Each of four rectifiers on a shelf delivers 62.5 A at up to 58 V to its own M5 terminal, and this conductor gathers all 250 A and hands it to a vertical riser at the back. Heights are from the shelf's underside, x from the system's front (negative rearwards), y from the middle: the terminals, 10 mm square, have their tops at 24 mm, x -305, y -132.75, -24.25, 84.25 and 192.75. The riser is 40 wide, centred at y -25, its front face at x -337, and is fixed by two M6 bolts put in from behind at y -35 and -15, 41 mm up, where no spanner reaches the front side. The opposite pole's bar runs along x -321 with its top at 19 mm. Fan air passes through; 2,000 a year.

The riser sits near the second terminal, so the worst stretch carries two modules, 125 A, from the right. Copper 16 x 3 mm gives 125 / 48 = 2.6 A/mm² and leaves most of the air path open. At the third terminal's 5.5 mm hole 31.5 mm² remains, up to 4.0 A/mm² where that module's current joins. The terminal below shares it, but the spot should be measured.

All 250 A leaves through a 40 mm wide tab: 250 / 120 = 2.1 A/mm². The tab runs back 5 mm above the other pole's bar, then turns up flat against the riser. Two holes in it take M6 clinch nuts, because the bolts come from behind.

The outline is laser cut in one piece with its tab, bent at an inner radius of 3 mm and tinned, so the bolted faces stay sound without a soldered joint.

CAD program (CadQuery, mm):

```python
"""Lower negative bar. Gathers one pole of a shelf's rectifiers; its tab stands against the riser."""

import cadquery as cq

T_THIN = 1
T_BAR = 3
T_BUS = 4
NUT_HOLE = {3: 4.2, 4: 5.4, 6: 8.7}
BOLT_HOLE = {4: 4.5, 5: 5.5, 6: 6.6, 8: 9}
MODULE_W = 106.5
BAY_W, RIB_H = MODULE_W + 0.5, 0.5
BAY_PITCH = BAY_W + T_THIN + RIB_H
BAY_Y = [(i - 1.5) * BAY_PITCH for i in range(4)]
RISER_Y = 25
RISER_X = -339
STANDOFF_H = 6
T_BACKPLANE = 2
BOARD_TOP = STANDOFF_H + T_BACKPLANE
SHELF_BAR_W = 16
JOINT_PITCH = 20
POSTS = {"negative": (-305, 30, 16), "return": (-321, -3, 8)}  # terminals behind each socket: x, y from the bay's middle, height
POLE_Y = {"negative": -RISER_Y, "return": RISER_Y}
JOINT_Z = {pole: BOARD_TOP + h + T_BAR + 14 for pole, (_, _, h) in POSTS.items()}  # where a shelf bar meets its riser
BUS_W = 40


def pm(size, about=0):
    return about - size, about + size


pole = "negative"
bays = 4

t, (x, post_y, height), tab_y = T_BAR, POSTS[pole], POLE_Y[pole]
z, tab_x, posts = BOARD_TOP + height, RISER_X + (T_BUS + t) / 2, [y + post_y for y in BAY_Y[:bays]]
bar_x = x - SHELF_BAR_W / 2
y_min = posts[0] - SHELF_BAR_W / 2
y_max = max(posts[-1] + SHELF_BAR_W / 2, tab_y + BUS_W / 2)

bar = cq.Workplane("XY", origin=(bar_x, y_min, z)).box(SHELF_BAR_W, y_max - y_min, t, centered=False)

# Folded tab: inner bend radius t, outer 2 * t
tab = (
    cq.Workplane("XZ", origin=(0, tab_y, 0))
    .moveTo(bar_x, z)
    .lineTo(tab_x - t / 2 + 2 * t, z)
    .tangentArcPoint((-2 * t, 2 * t))
    .lineTo(tab_x - t / 2, JOINT_Z[pole] + 9)
    .lineTo(tab_x + t / 2, JOINT_Z[pole] + 9)
    .lineTo(tab_x + t / 2, z + 2 * t)
    .tangentArcPoint((t, -t))
    .lineTo(bar_x, z + t)
    .close()
    .extrude(BUS_W / 2, both=True)
)

post_holes = (
    cq.Workplane("XY", origin=(0, 0, z))
    .pushPoints([(x, y) for y in posts])
    .circle(BOLT_HOLE[5] / 2)
    .extrude(t)
)
nut_holes = (
    cq.Workplane("YZ", origin=(tab_x - t / 2, 0, 0))
    .pushPoints([(y, JOINT_Z[pole]) for y in pm(JOINT_PITCH / 2, tab_y)])
    .circle(NUT_HOLE[6] / 2)
    .extrude(t)
)

result = bar.union(tab).cut(post_holes).cut(nut_holes)
```
